This is the outer link of a surgical robot's level boom. It joins an upright elbow axis to an upright yaw axis. Datum: elbow axis at x = 0, underside at z = 0.

- Elbow: a 112 mm spool stands on the link's floor at z = 14, with eight M6 threads on a 98 mm circle.
- Yaw axis at x = 700: a reducer's flange seats on the underside. It needs a 90 H7 bore and twelve M4 clearance holes on a 102 mm circle. The motor housing, 111 mm across, seats 14 mm above the flange.
- The motor and a 6 mm harness go in from above; a flat lid closes the link at z = 92.
- A cover screws on from below at x = 130 and 570, y = ±35.
- Covers leave 160 mm of width at the elbow and 145 mm at the yaw end.
- Load: 40 kg below the yaw axis, its centre up to 250 mm off it in any direction.
- Indoors, wiped down. 40 a year.

The link must hold two joints parallel, be light and swallow a motor. An open tray does this, and the lid makes it a box against twist. I sand cast it in A356: 40 a year pays for a pattern but not for a die, and milling it from solid would turn most of the block into chips.

The walls are 8 mm with 1.5° of draft, and the floor is 16 mm. The load gives 40 × 9.81 × 0.95 m = 373 N m at the elbow; the link's own 7 kg, its lid and covers and the yaw joint add about 60, which makes 433 N m. The two side walls alone, 92 mm high, have 22,600 mm³ of section modulus, so they see 19 MPa.

Only the working faces are machined. Pockets at both joints bring the floor to 14 mm. The eight spool screws come from below in 6.5 mm deep counterbores; the worst takes 4 × 433 / (8 × 0.098) = 2.2 kN. Twenty M4 threads along the middle of the rim take the lid, and four M5 threads in the floor take the cover.

The part in FreeCAD (millimetres):

```python
"""Lower boom."""

import math
import FreeCAD as App
import Part
from FreeCAD import Vector

CLEAR = {2: 2.4, 2.5: 2.9, 3: 3.4, 4: 4.5, 5: 5.5, 6: 6.6, 8: 9, 10: 11, 12: 13.5}  # ISO 273, medium
SINK = {2: 4.4, 2.5: 5.5, 3: 6.5, 4: 8, 5: 10, 6: 11, 8: 15, 10: 18}  # counterbores for cap screws
MIDDLE = [(0, 0)]


def ring(diameter, count, start=0):
    """Spots on a bolt circle."""
    turns = [math.radians(start + 360 * k / count) for k in range(count)]
    return [(diameter / 2 * math.cos(a), diameter / 2 * math.sin(a)) for a in turns]


def grid(us, vs):
    return [(u, v) for u in us for v in vs]


def both(size, middle=0):
    return (middle - size, middle + size)


def shifted(spots, du, dv):
    return [(u + du, v + dv) for u, v in spots]


def belt(circles):
    """The arcs (x, y, r, start, sweep) of a line laid anticlockwise round circles."""
    normals = [math.atan2(b[1] - a[1], b[0] - a[0]) - math.acos((a[2] - b[2]) / math.dist(a[:2], b[:2]))
               for a, b in zip(circles, circles[1:] + circles[:1])]
    return [(x, y, r, a, (b - a) % math.tau)
            for (x, y, r), a, b in zip(circles, normals[-1:] + normals, normals)]


def on_arc(arc, share, z=0):
    x, y, r, start, sweep = arc
    return Vector(x + r * math.cos(start + share * sweep), y + r * math.sin(start + share * sweep), z)


def inset(circles, by):
    return [(x, y, r - by) for x, y, r in circles]


def outline(circles, z):
    arcs, edges = belt(circles), []
    for arc, following in zip(arcs, arcs[1:] + arcs[:1]):
        edges.append(Part.Arc(*[on_arc(arc, share, z) for share in (0, 0.5, 1)]).toShape())
        edges.append(Part.makeLine(on_arc(arc, 1, z), on_arc(following, 0, z)))
    return Part.Wire(edges)


def holes(span, d, spots=MIDDLE):
    return [Part.makeCylinder(d / 2, span[1] - span[0], Vector(u, v, span[0])) for u, v in spots]


SMALL = dict(pcd=102, screw=4, body=90)
SEAT_T = 14  # the link's floor between reducer and motor housing


def flange_screws(unit):
    return ring(unit["pcd"], 12, 15)


def housing_d(unit):
    return unit["pcd"] + 2 * unit["screw"] + 1


def reducer_seat(unit, span, at=(0, 0)):
    """The H7 bore and the screw holes that a link gives its reducer."""
    return holes(span, unit["body"], [at]) + holes(span, CLEAR[unit["screw"]], shifted(flange_screws(unit), *at))


UPPER_L, LOWER_L = 650, 700
TRAY_H = 92
TRAY_FLOOR = 16
TRAY_WALL = 8
TRAY_DRAFT = 1.5
LOWER_TRAY = [(0, 0, 70), (LOWER_L, 0, 66)]
LOWER_BELLY_SCREWS = grid((130, 570), both(35))
SPOOL_D = 112
SPOOL_SCREWS = ring(98, 8, 22.5)
LID_PITCHES = {UPPER_L: 13, LOWER_L: 6}  # spaces between lid screws along a side, by the link's length; at 117 apart each screw of this link's lid holds 510 N of the twist


def lid_screws(tray):
    """Along the middle of the casting's rim."""
    arcs = belt(inset(tray, TRAY_WALL / 2 - TRAY_H * math.tan(math.radians(TRAY_DRAFT))))
    ends, count = [on_arc(arc, share) for arc in arcs for share in (0.25, 0.5, 0.75)], LID_PITCHES[tray[1][0]]
    sides = [on_arc(a, 1) + (on_arc(b, 0) - on_arc(a, 1)) * (k / count)
             for a, b in (arcs, arcs[::-1]) for k in range(count + 1)]
    return [(p.x, p.y) for p in ends + sides]


def tray_section(plan, z, by=0):
    return outline(inset(plan, by - z * math.tan(math.radians(TRAY_DRAFT))), z)


def tray_core(plan, top):
    core = Part.makeLoft([tray_section(plan, z, TRAY_WALL) for z in (TRAY_FLOOR, top)], True, True)
    return core.makeFillet(4, [e for e in core.Edges if abs(e.CenterOfMass.z - TRAY_FLOOR) < 0.01])


def tray_body(plan):
    """A boom link's outside as cast."""
    tray = Part.makeLoft([tray_section(plan, z) for z in (0, TRAY_H)], True, True)
    return tray.makeFillet(6, [e for e in tray.Edges if abs(e.CenterOfMass.z) < 0.01])


floor = (0, TRAY_FLOOR + 5)
boom = tray_body(LOWER_TRAY)
boom = boom.cut(tray_core(LOWER_TRAY, TRAY_H + 1))
boom = boom.cut(holes((SEAT_T, floor[1]), SPOOL_D + 0.1))
boom = boom.cut(holes(floor, CLEAR[6], SPOOL_SCREWS))
boom = boom.cut(holes((0, 6.5), SINK[6], SPOOL_SCREWS))
boom = boom.cut(holes((SEAT_T, floor[1]), housing_d(SMALL) + 2, [(LOWER_L, 0)]))
boom = boom.cut(reducer_seat(SMALL, floor, (LOWER_L, 0)))
boom = boom.cut(holes(floor, 5, LOWER_BELLY_SCREWS))
boom = boom.cut(holes((TRAY_H - 12, TRAY_H), 4, lid_screws(LOWER_TRAY)))

result = boom
Part.show(result)
```
